A brick-built bulldozer model has engine doors on both sides of its hood. When they open, the builder should see a V6. It is for show only.

- Seat: two rows of studs, 8 mm apart, running across the model. Each row has seven studs at 8 mm pitch. Studs are 4.9 mm across and 1.8 mm high.
- Datum: the middle of this stud field, at the level the studs stand on.
- Door openings: 64 mm long, centred about 3 mm ahead of the datum, from about 4 mm below it to 53 mm above.
- Hood walls: inner faces 28 mm to each side.
- Leads pass 24 mm to each side, 21 mm up.
- Load: its own weight and the thumb that presses it on. It must come off again.
- Dry indoor use; 20,000 a year.

Nothing moves and nothing loads this piece, so it is one hollow ABS moulding, open below, that a two-part mould can release without slides.

The body is 63.8 x 39.8 mm and nearly fills the length of the door opening. Up to 12 mm it is a plain block. Above that the sides lean in to 16 mm from the centre at 30 mm height, which gives the leads more room. A valley down to 20 mm splits the top into two banks. It runs along the model, so from a door the near bank hides most of it. Looking slightly down, the builder sees both rows of cylinders, which mark it as a V6; the V outline itself shows only at the ends.

Six rings, 9.2 mm across and 18 mm apart along each bank, mark the cylinders. They stand about 2 mm proud.

Walls are about 1.5 mm, which keeps sink marks off most of the visible faces. The socket rings run into the sides from the foot up, and into the tops of the banks. They are 1 mm thick at the foot and as thick as the wall at the top, so faint marks can show on all these faces, at mid-length. An engine for show can bear them. Four sockets of 4.86 mm, at 4 mm along and 16 mm across from the centre, grip the 4.9 mm studs. That is only 0.04 mm of grip at the mouth and, as the draft narrows the socket, 0.08 mm at the stud's top, so the sockets need a brick maker's mould, true to about 0.02 mm; at the usual 0.1 mm some engines would sit loose. The other studs under the body stand free inside it. Four are enough for a part without load, and keep it easy to pull off.

The model, in FreeCAD:

```python
"""Engine. Dummy V6 without moving pistons."""

from math import radians, tan

import FreeCAD as App
import Part
from FreeCAD import Vector

U = 8
GAP = 0.2
SOCKET = 4.86
BEAM = U - GAP
WALL = (BEAM - SOCKET) / 2
ROOF = 1.2
DRAFT = 0.6

LENGTH, WIDTH, HEIGHT = 8 * U - GAP, 5 * U - GAP, 32


def drafted(d, h, points, grows=False):
    """Drafted rounds at the points, d across at their foot."""
    top = d / 2 + h * tan(radians(DRAFT)) * (1 if grows else -1)
    return [Part.makeCone(d / 2, top, h, Vector(x, y, 0)) for x, y in points]


def drafted_block(length, width, h):
    """Centred block that narrows upwards, length x width at its foot."""
    x, y = length / 2, width / 2
    inset = h * tan(radians(DRAFT))
    # A wedge rises along y, so it is turned upright.
    wedge = Part.makeWedge(-x, 0, -y, inset - y, inset - x, x, h, y, y - inset, x - inset)
    return wedge.rotated(Vector(0, 0, 0), Vector(1, 0, 0), 90)


profile = [(-24, 12), (-19, 12), (-16, 30), (-5, 30), (0, 20), (5, 30), (16, 30), (19, 12), (24, 12), (24, 50), (-24, 50)]
section = Part.Face(Part.makePolygon([Vector(-200, y, z) for y, z in profile + profile[:1]]))
waste = section.extrude(Vector(400, 0, 0))
inner_waste = section.makeOffset2D(WALL, join=2).extrude(Vector(400, 0, 0))

# A shell that is open below; ring sockets grip the studs.
sockets = [(x, y) for x in (-4, 4) for y in (-16, 16)]
depth = HEIGHT - ROOF
cavity = (
    drafted_block(LENGTH - 2 * WALL, WIDTH - 2 * WALL, depth)
    .cut(drafted(6.8, depth, sockets, grows=True))
    .fuse(drafted(SOCKET, depth, sockets))
    .cut(inner_waste)
)
engine = drafted_block(LENGTH, WIDTH, HEIGHT).cut(waste).cut(cavity)

# Cylinder rims
rims = [Vector(x, y, 29.8) for x in (-18, 0, 18) for y in (-10.5, 10.5)]
engine = engine.fuse([Part.makeCylinder(4.6, 2.4, p) for p in rims])
engine = engine.cut([Part.makeCylinder(3.4, 3, p) for p in rims])

result = engine.removeSplitter()
Part.show(result)
```
